At the end of each drone arm, wires from the tube plug into a speed controller. Folding the arm tugs at them. Take that pull off the plug, and stop the plug from backing out.

Origin: rotor axis on the tube's axis; x outboard, z up.
- Tube bore 14 mm to x 10, then the mount's 13 mm bore to x 14.5, where a flat wall faces outboard.
- Above the plug, the controller's parts begin at x 17.1; the room there is 18 mm wide and reaches z 9, under the motor's plate.
- Supply plug: 10.2 wide, 5.2 high, centred at z 0.3, its back at x 4.8.
- Behind it run two 2.2 mm wires at y ±2.5, z 0.3, and a 1.8 mm signal lead at y 0, z −1.8. A 2.5 mm cable tie is available, its head 4.7 mm wide.

Allow a 20 N tug inboard. It goes in with the controller, from outboard. Damp, vibrating; 240 a year.

The pull acts inboard, so the part needs a foot outboard of the mount's wall and a neck among the wires. That shape is awkward to cut and easy to sinter in PA12.

The foot is 10.2 mm wide and 2.4 mm thick. It bears on the wall at x 14.5 and ends 0.2 mm short of the controller, which shuts it in. From it a rounded back, cut from a 12.5 mm cylinder, runs inboard over the plug.

A 3 mm thick finger drops behind the plug with 0.2 mm to spare and keeps it home. It is 2.8 mm wide, the gap between the two supply wires. At 20 N its root sees about 57 N mm / 4.2 mm³ = 14 MPa.

Beyond the finger a neck 5.7 mm long takes the tie round all three wires. A raised end stops the tie from slipping off.

The part in build123d (millimetres):

```python
"""Wire anchor. The arm's wires are tied to its neck, and its foot hands their pull to the mount. Its finger stands behind the supply plug, and keeps that home."""

from build123d import *

TUBE_BORE = 14
SEAL_WIRES = [(2.2, 0, 13.4), (2.2, 0, 10.2), (1.8, 2.7, 11.8)]
POD_TOP = 12
BOX_W = 22
BOX_END = 26
COVER_T = 1.5
ESC_Z = 0.7
ESC_ROOM_X = 14.5
ESC_PAD = (12, 8, 1.5)
ESC_PAD_SQUEEZE = 0.4
ESC_CHIP_H = 3.8
ESC_X = BOX_END - COVER_T - ESC_PAD[2] + ESC_PAD_SQUEEZE - ESC_CHIP_H
SUPPLY_AT, SUPPLY_SOCKET_L, CAPACITOR_H = (0, -0.4), 7.5, 2.5  # an upright XT30 socket on the controller's back
ANCHOR_END = -5.5
ANCHOR_FINGER = 3
MOTOR_PLATE_T = 3
XT30 = dict(w=10.2, h=5.2, l=12.5, pitch=5, back=11, hole=1.9)
KEEP = Mode.INTERSECT


def outline(corners, grow=0.0):
    """A face through corners (x, y) or (x, y, radius), grown or shrunk all round."""
    with BuildSketch() as face:
        Polygon(*[c[:2] for c in corners], align=None)
        for x, y, *radius in corners:
            if radius:
                fillet(face.vertices().sort_by_distance((x, y, 0))[0], radius[0])
        if grow:
            offset(amount=grow, kind=Kind.ARC if grow > 0 else Kind.INTERSECTION)
    return face.sketch


def oblong(x0, x1, y0, y1, radius=0.0):
    return outline([(x, y, radius)[:3 if radius else 2] for x, y in ((x0, y0), (x1, y0), (x1, y1), (x0, y1))])


def slab(sketch, low, high, plane=Plane.XY, mode=Mode.ADD):
    """Extrudes a sketch between two heights over a plane."""
    extrude(plane.offset(low) * sketch, high - low, dir=plane.z_dir, mode=mode)


def bosses(spots, d, low, high, plane=Plane.XY, mode=Mode.ADD):
    with BuildSketch() as circles:
        with Locations(*spots):
            Circle(d / 2)
    slab(circles.sketch, low, high, plane, mode)


ORIGIN = [(0, 0)]
SUPPLY_Z, SUPPLY_BACK = ESC_Z + SUPPLY_AT[1], ESC_X - SUPPLY_SOCKET_L - 1.4 * XT30["h"]  # the supply plug's height in the pod, and its back

under, finger, web = SUPPLY_Z + XT30["h"] / 2 + 0.2, SUPPLY_BACK - 0.2, (XT30["pitch"] - SEAL_WIRES[0][0]) / 2
low, high, back = SUPPLY_Z - 1.2, SUPPLY_Z + SEAL_WIRES[0][0] / 2, finger - ANCHOR_FINGER
with BuildPart() as anchor:
    bosses(ORIGIN, TUBE_BORE - 1.5, back, ESC_ROOM_X, Plane.YZ)
    slab(oblong(back, ESC_ROOM_X, under, POD_TOP), -BOX_W, BOX_W, Plane.XZ, KEEP)
    slab(oblong(-XT30["w"] / 2, XT30["w"] / 2, under, POD_TOP - MOTOR_PLATE_T - 0.4, 0.8), ESC_ROOM_X, ESC_X - CAPACITOR_H - 0.2, Plane.YZ)
    slab(outline([(ANCHOR_END, low), (finger, low, 0.5), (finger, under), (back, under), (back, high, 0.6), (ANCHOR_END + 1.4, high), (ANCHOR_END + 1.4, under), (ANCHOR_END, under)]), -web, web, Plane.XZ)

result = anchor.part
```
